- Centres a fluorescence illuminator on a microscope stand, holds one lens, and encloses the unfiltered beam of a 100 W mercury arc up to the shutter. No direct arc light may reach the user.
- Datum: the beam axis and the front face of the illuminator's flange; distances run forward, into the stand.
- Flange: cast aluminium, 7 mm thick, with a 38 mm hole.
- Stand wall: 40 mm bore, from 0 to 10 mm.
- Lens: quartz, 32 mm across, 6 mm thick at its edge, front face at 24 mm.
- From 34 mm on, the beam runs under a filter housing whose roof is 17 mm above the axis.
- Shutter: a flat plate sliding across the beam, its near face at 100.95 mm. The opening behind it is 22 mm.
- Screws and a leg carry the illuminator's weight.
- 5 to 40 °C, plus heat from the beam.
- 400 a year.

Everything this part touches is round and on one axis, so it is turned from 6061 bar. Black anodising absorbs stray light in the bore.

The rear end, 38.04 mm, is pressed into the flange's 38 mm hole. Both are aluminium and expand alike, so warmth doesn't loosen the fit. A step of about 1 mm up to 39.95 mm stops against the flange and sets the depth. That larger diameter centres the illuminator in the stand's 40 mm bore with 0.05 mm of play.

The lens goes in from behind, through a 32 mm bore, and rests on a shoulder at 24 mm. Ceramic cement, which stands the beam's heat, keeps it from sliding back. The thick section runs on to 27 mm, which leaves 3 mm of metal behind the shoulder.

Beyond that the tube is 30 mm outside. At 40 mm its radius of 20 mm would hit the housing's roof at 17 mm. The 25 mm bore clears the 22 mm opening and leaves a 2.5 mm wall. The tube ends at 100.5 mm, 0.45 mm short of the shutter, so the plate slides freely and little light escapes.

The part in build123d (millimetres):

```python
"""Illuminator spigot. Its tube encloses the raw beam up to the shutter"""

from build123d import *

SUB = Mode.SUBTRACT


def turned(*profile, at=(Location(),), mode=Mode.ADD):
    """A profile of (diameter, z) revolved about z."""
    with BuildSketch(Plane.XZ) as section:
        Polygon(*[(d / 2, z) for d, z in profile], align=None)
    add([place * Solid.revolve(section.sketch.face(), 360, Axis.Z) for place in at], mode=mode)


def stepped(z, *steps):
    """The profile of a solid of steps (diameter, up to z)."""
    profile = [(0, z)]
    for d, end in steps:
        profile += [(d, profile[-1][1]), (d, end)]
    return *profile, (0, profile[-1][1])


def holes(places, z, *steps):
    turned(*stepped(z, *steps), at=places, mode=SUB)


def bore(z, *steps):
    holes([Location()], z, *steps)


with BuildPart() as part:
    turned(*stepped(-7, (38.04, 0), (39.95, 27), (30, 100.5)))
    bore(-7, (32, 24), (25, 100.5))

result = part.part
```
